In a toy car's inertia motor, this piece takes drive from a gear and turns the flywheel. Positions run along its axis from the motor's middle plane, in mm.

- Shaft: 1.5 diameter steel, free to turn in the case, with a shoulder at −5.85.
- Driving gear: 28 teeth, module 0.5, 20°, profile shift −0.35, face −1.8 to 0.2, centres 9 apart. Speed goes up 3.5 times.
- Flywheel: two separate steel discs, 15 diameter, 2 thick, with D-holes 3.98 across and the flat 1.59 from the centre. They overlap the driving gear's outline and must stay clear of it.
- Case walls at ±6.6.
- Speed 10,200 rpm; torque 1.7 N mm when the car is shoved.
- Dry, indoor use beside a nylon gear.
- 300,000 pieces a year.

At 9 mm centres a step of 3.5 from 28 teeth leaves 8 teeth. I shift their profile by +0.35 to match the gear, which also thickens their roots. Tooth force is only 1.7 / 2 = 0.85 N, so moulded acetal is strong enough, and it runs well against nylon.

Teeth, collar and flywheel hub are one piece, so no torque has to pass through the shaft. The 1.46 bore merely grips it.

The teeth run from −2.1 to 0.7, which covers the gear's face with 0.3 and 0.5 over. A 3 mm sleeve reaches back to the shaft's shoulder and sets the position without measuring. A 6 mm collar, 1.2 thick, holds the discs 1.7 clear of the gear.

The discs are pushed onto a 4 mm hub with a flat at 1.6, which turns them. The hub is 4.3 long for a stack of 4, has a chamfered end, and stops 0.4 short of the case wall, which keeps the discs on.

CAD program (build123d, mm):

```python
"""Flywheel pinion."""

import math
from build123d import *

LEAD = 0.3  # chamfer at the mouth of a bore


def swung(point, centre, angle):
    """A point of an outline turned about a centre, counter-clockwise."""
    u, v, a = point[0] - centre[0], point[1] - centre[1], math.radians(angle)
    return (centre[0] + u * math.cos(a) - v * math.sin(a), centre[1] + u * math.sin(a) + v * math.cos(a), *point[2:])


def polar(centre, radius, angle):
    return swung((centre[0] + radius, centre[1]), centre, angle)


MODULE = 0.5
PINION_TEETH = 8
SHIFT = 0.35
BACKLASH = 0.1
SHAFT_D = 1.5
SHAFT_GRIP = 0.04
SLEEVE_D = 3
CLUSTER_X = (-5.85, -1.8, 0.2)
FLY_PINION_X = (-2.1, 0.7, 1.9, 6.2)
FLY_HUB_D = 4
FLY_HUB_FLAT = 1.6


def spot(axis, u, v, w):
    """The point (u, v) of an outline, at w along the axis."""
    return Vector({"x": (w, u, v), "y": (u, w, v), "z": (u, v, w)}[axis])


def oblong(u0, u1, v0, v1, radius=0):
    return [(u0, v0, radius), (u1, v0, radius), (u1, v1, radius), (u0, v1, radius)]


def inset(corners, by):
    """The outline drawn in all round."""
    points = [Vector(p[0], p[1]) for p in corners]
    way = math.copysign(1, sum(a.cross(b).Z for a, b in zip(points, points[1:] + points[:1])))
    out = []
    for k, (p, corner) in enumerate(zip(points, corners)):
        a, b = (p - points[k - 1]).normalized(), (points[(k + 1) % len(points)] - p).normalized()
        q = p + Vector(0, 0, way).cross(a + b) * by / (1 + a.dot(b))
        radius = corner[2] if len(corner) > 2 else 0
        out.append((q.X, q.Y, radius and max(radius - by * math.copysign(1, way * a.cross(b).Z), 0.1)))
    return out


def outline(axis, corners, at):
    """The sketch of an outline, with its corner radii. at: its place on the axis, or a function of u for a slanted sketch."""
    place = lambda p: spot(axis, p.X, p.Y, at(p.X) if callable(at) else at)
    points, bends = [Vector(p[0], p[1]) for p in corners], []
    for k, (p, corner) in enumerate(zip(points, corners)):
        a, b = points[k - 1] - p, points[(k + 1) % len(points)] - p
        if len(corner) < 3 or not corner[2]:
            bends.append([p])
            continue
        half = math.radians(a.get_angle(b)) / 2
        run = min(corner[2] / math.tan(half), 0.49 * a.length, 0.49 * b.length)
        a, b = a.normalized(), b.normalized()
        bends.append([p + a * run, p + (a + b).normalized() * run * (1 - math.sin(half)) / math.cos(half), p + b * run])
    edges = []
    for bend, following in zip(bends, bends[1:] + bends[:1]):
        if len(bend) > 1:
            edges.append(Edge.make_three_point_arc(*map(place, bend)))
        edges.append(Edge.make_line(place(bend[-1]), place(following[0])))
    return Wire(edges)


def prism(axis, corners, start, end, draft=0):
    """An outline extruded from start to end; with draft it narrows toward the end."""
    if not draft:
        return Solid.extrude(Face(outline(axis, corners, start)), spot(axis, 0, 0, end - start))
    narrow = inset(corners, abs(end - start) * math.tan(math.radians(draft)))
    return Solid.make_loft([outline(axis, corners, start), outline(axis, narrow, end)], ruled=True)


def rod(axis, centre, d, start, end, draft=0):
    """A round boss or hole, d across at its start; with draft it narrows toward the end."""
    plane, length = Plane(spot(axis, *centre, start), z_dir=spot(axis, 0, 0, end - start)), abs(end - start)
    if draft:
        return Solid.make_cone(d / 2, d / 2 - length * math.tan(math.radians(draft)), length, plane)
    return Solid.make_cylinder(d / 2, length, plane)


def bore(axis, centre, d, start, end, both=False):
    """A hole with a lead-in where it starts, or at both ends."""
    plane, length, r = Plane(spot(axis, *centre, start), z_dir=spot(axis, 0, 0, end - start)), abs(end - start), d / 2
    mouth = [(0, -0.1), (r + LEAD + 0.1, -0.1), (r, LEAD)]
    far = [(u, length - w) for u, w in reversed(mouth)] if both else [(r, length), (0, length)]
    return plane.location * Solid.revolve(Face(outline("y", mouth + far, 0)), 360, Axis.Z)


def slab(x0, x1, y0, y1, z0, z1):
    return prism("z", oblong(x0, x1, y0, y1), z0, z1)


def take(*shapes):
    add(shapes, mode=Mode.SUBTRACT)


def gear_outline(teeth, shift):
    """Involute teeth of 20 degrees; the first points along +x."""
    pitch_r, pressure = MODULE * teeth / 2, math.radians(20)
    base_r, root_r, tip_r = pitch_r * math.cos(pressure), pitch_r - MODULE * (1.25 - shift), pitch_r + MODULE * (min(1 + shift, 1.2))
    involute = lambda r: math.tan(a := math.acos(min(base_r / r, 1))) - a
    thick = MODULE * (math.pi / 2 + 2 * shift * math.tan(pressure)) - BACKLASH / 2
    half = lambda r: math.degrees(thick / 2 / pitch_r + involute(pitch_r) - involute(r))
    start = max(base_r, root_r)
    radii, edges = (start, (start + tip_r) / 2, tip_r), []
    for k in range(teeth):
        at = lambda r, side, k=k: polar((0, 0), r, 360 * k / teeth + side * half(r))
        edges += [Edge.make_three_point_arc(*(at(r, side) for r in radii)) for side in (-1, 1)]
        edges += [Edge.make_line(at(tip_r, -1), at(tip_r, 1)), Edge.make_line(at(root_r, 1), at(root_r, -1, k + 1))]
        if start > root_r:
            edges += [Edge.make_line(at(root_r, side), at(start, side)) for side in (-1, 1)]
    return Face(Wire(edges))


def teeth(count, start, end):
    """A gear's body along z."""
    return Solid.extrude(Pos(0, 0, start) * gear_outline(count, SHIFT if count == PINION_TEETH else -SHIFT), (0, 0, end - start))


start, collar, seat, end = FLY_PINION_X
with BuildPart() as pinion:
    add([rod("z", (0, 0), SLEEVE_D, start, CLUSTER_X[0], 0.6), teeth(PINION_TEETH, start, collar), rod("z", (0, 0), 6, collar, seat)])
    add(rod("z", (0, 0), FLY_HUB_D, seat, end) - slab(FLY_HUB_FLAT, 3, -3, 3, seat, end))
    chamfer(pinion.faces().sort_by(Axis.Z)[-1].edges(), LEAD)
    take(bore("z", (0, 0), SHAFT_D - SHAFT_GRIP, CLUSTER_X[0], 10))

result = pinion.part
```
